The drive wheel of a tracked robot is screwed to its shaft, and the joint passes up to 150 N·m. A part is needed between the screw heads and the wheel.

- The wheel's outer face has a round recess, 70.4 mm across and 3 mm deep.
- Eight M6 screws pass through it on a 44 mm circle, the first at 30°. Each clamps with about 6 kN.
- Below the recess floor the wheel is 15 mm thick. The shaft's threads start behind it and are 9.5 mm deep.
- The wheel's 30 mm centre bore and two 6 mm dowels, on the screws' circle at 52.5° and 232.5°, open into the recess. They must be covered, so that the dowels cannot work out.
- Mud, stones, water.
- 40 a year.

A plain disc closes the bore, traps the dowels and spreads the clamp force of all eight screws. I turn it from 6061-T6 bar, mill the screw holes and anodise it.

It is 70 mm across, 0.4 mm under the recess, so it drops in and is centred before the screws go in. At 8 mm thick it stands 5 mm out of the wheel.

The counterbores are 5.5 mm deep and leave 2.5 mm under the heads. An M6 × 25 screw then passes 2.5 + 15 mm and reaches 7.5 mm into the shaft's 9.5 mm thread.

Under each head, 6,000 N presses on a ring 10 mm outside and 6.6 mm inside: 6,000 / 44 = 136 MPa, about half the alloy's yield. The heads end 0.5 mm above the face, and the outer edge is chamfered 1.5 mm, so stones slide off.

The part in CadQuery (millimetres):

```python
"""Hub cap."""

import cadquery as cq

CLEAR = {3: 3.4, 4: 4.5, 5: 5.5, 6: 6.6, 8: 9.0}
SPOTFACE = {4: 8.0, 5: 9.5, 6: 11.0, 8: 15.0}
CAP_D = 70
CAP_T = 8
CAP_SINK = 5.5
CAP_PCD = 44
CAP_SCREWS = 8


def turned(profile):
    """A solid of revolution about Z from (diameter, z) points."""
    return (
        cq.Workplane("XZ")
        .polyline([(d / 2, z) for d, z in profile])
        .close()
        .revolve(360, (0, 0), (0, 1))
    )


CAP_PROFILE = [(0, 0), (CAP_D - 1, 0), (CAP_D, 0.5), (CAP_D, CAP_T - 1.5), (CAP_D - 3, CAP_T), (0, CAP_T)]

cap = (
    turned(CAP_PROFILE)
    .faces(">Z")
    .workplane(origin=(0, 0, CAP_T))
    .polarArray(CAP_PCD / 2, 30, 360, CAP_SCREWS)
    .cboreHole(CLEAR[6], SPOTFACE[6], CAP_SINK)
)

result = cap
```
